By tilting from 0 to 17 degrees, this plate sets the stroke of a pump's nine pistons. Lengths run forward from its pivot axis. Nine 29 mm shoes press on its face at 15 mm with up to 53 kN, on a track of 46 to 48 mm radius round the shaft, which is 46 mm thick up to 21 mm and 40.7 beyond. Two shells of 48 mm radius carry it, 46.3 to 69 mm to either side along the pivot; the one on the delivery side has an oil pocket, 51 to 64 mm out, to be fed from the shoes. Ball pins with 10 mm shanks stand on the face 82 mm from the pivot and push with up to 15 kN. Fixed stops at 52 mm, 73 mm from the pivot, end the travel. The shoes' retainer rides on a ball of 31.5 mm radius round the middle of the pivot; it sits on the shaft, is cut flat at 18 mm and reaches into the plate's hole. The housing is 98 mm in half-width up to 31 mm forward, narrowing to 88 at 54. 400 a year, in oil.

Two half-round journals and a broad plate between them make a shape for sand casting at 400 a year. Ductile iron GJS-600 takes the bending and can be nitrided; the journals are then ground and the face lapped. Both are open to the cutter, but a wheel can't grind a sharp corner where the journals meet the plate's sides, and the shells start only 0.3 mm from there, so the radius that it leaves would foul their edges. Each journal therefore has a relief groove beside the plate, 2 mm wide and 0.3 mm deep. The shells still bear on 21 of their 22.7 mm, and 3 mm of land parts the groove from the oil pocket.

The plate is 182 mm long, to hold the ball pins, and its outline supports the shoes everywhere. The journals have 48 mm radius and reach out to 70 mm.

The back ends the travel itself. Its flat part at 52 mm meets one stop at zero, and a heel slanted by 17 degrees meets the other at full stroke. The remaining corner is cut away, because it would touch the narrowing housing.

The shaft's hole is a cone, 60 mm at the face and 78 mm at the back, and clears the shaft by about 2 mm at full tilt, and the retainer's ball by 2 mm at any tilt. A slanted 2.5 mm drilling leads oil from the shoes' track to the pocket.

CAD program (FreeCAD, mm):

```python
"""Swashplate. The origin is the pivot, y the pivot's axis. The flat back meets one stop, the slanted heel the other."""

import math
import FreeCAD as App
import Part
from FreeCAD import Vector

ABOVE = Vector(0, 0, 1)
TILT = 17
SLIPPER_H = 15
JOURNAL_R, JOURNAL_Z = 48, (46, 70)
RELIEF_W, RELIEF_DEPTH = 2, 0.3  # grooves in the journals beside the plate, where the grinding wheel runs out
SWASH = [(91, 11), (49, JOURNAL_Z[0])]
SWASH_BACK, SWASH_TIP, SWASH_BORE = 52, (80, 28), (60, 78)
CRADLE_FEED_D, CRADLE_FEED_Y = 2.5, (-47.5, -53)
THRUST_Y = 82
THRUST_SHANK = (10, 10)
LEAN = math.radians(TILT)


def drill(part, places, way, d, depth):
    """Cuts holes from the part."""
    return part.cut([Part.makeCylinder(d / 2, depth, p, way) for p in places])


def toward(start, end, d):
    """A slanted drilling between two points."""
    run = end - start
    return [start], run, d, run.Length


def corners(quarter):
    """A quarter of an outline, mirrored both ways."""
    half = quarter + [(-y, z) for y, z in reversed(quarter) if y]
    return half + [(y, -z) for y, z in reversed(half)]


def prism(points, way):
    """A closed outline, extruded."""
    return Part.Face(Part.makePolygon(points + points[:1])).extrude(way)


THRUST_HOLES = [Vector(x, 0, SLIPPER_H) for x in (THRUST_Y, -THRUST_Y)], ABOVE, THRUST_SHANK[0], 18
CRADLE_FEED = toward(Vector(0, CRADLE_FEED_Y[0], SLIPPER_H - 0.5), Vector(0, CRADLE_FEED_Y[1], JOURNAL_R + 0.5), CRADLE_FEED_D)  # from the slippers' track to the shell's pocket


def swash_side():
    """The plate seen along the pivot: flat back, slanted heel and cut corner."""
    end = SWASH[0][0]
    outline = [
        (-end, SLIPPER_H),
        (end, SLIPPER_H),
        (end, (SWASH_BACK - end * math.sin(LEAN)) / math.cos(LEAN)),
        (SWASH_BACK * math.tan(LEAN / 2), SWASH_BACK),
        (-SWASH_TIP[0], SWASH_BACK),
        (-end, SWASH_TIP[1]),
    ]
    return prism([Vector(x, -JOURNAL_Z[1], z) for x, z in outline], Vector(0, 2 * JOURNAL_Z[1], 0))


def swash_journal():
    """The part of the journal above the slippers' track."""
    x = math.sqrt(JOURNAL_R**2 - SLIPPER_H**2)
    y = -JOURNAL_Z[1]
    left, right = Vector(-x, y, SLIPPER_H), Vector(x, y, SLIPPER_H)
    arc = Part.Arc(right, Vector(0, y, JOURNAL_R), left).toShape()
    chord = Part.LineSegment(left, right).toShape()
    return Part.Face(Part.Wire([arc, chord])).extrude(Vector(0, 2 * JOURNAL_Z[1], 0))


def journal_reliefs():
    """A sleeve to cut from the journal; the plate fills the cut again, but for a groove at each side."""
    y = JOURNAL_Z[0] + RELIEF_W
    place = Vector(0, y, 0), Vector(0, -1, 0)
    return Part.makeCylinder(JOURNAL_R + 1, 2 * y, *place).cut(Part.makeCylinder(JOURNAL_R - RELIEF_DEPTH, 2 * y, *place))


def swash_bore():
    """A cone, as cast: it clears the shaft at full tilt."""
    return Part.makeCone(SWASH_BORE[0] / 2, SWASH_BORE[1] / 2, SWASH_BACK - SLIPPER_H, Vector(0, 0, SLIPPER_H))


swash = prism([Vector(x, y, SLIPPER_H) for x, y in corners(SWASH)], Vector(0, 0, SWASH_BACK - SLIPPER_H))
swash = swash.common(swash_side())
swash = swash.fuse(swash_journal().cut(journal_reliefs())).removeSplitter()
swash = swash.cut(swash_bore())
swash = drill(swash, *THRUST_HOLES)
swash = drill(swash, *CRADLE_FEED)

result = swash
Part.show(result)
```
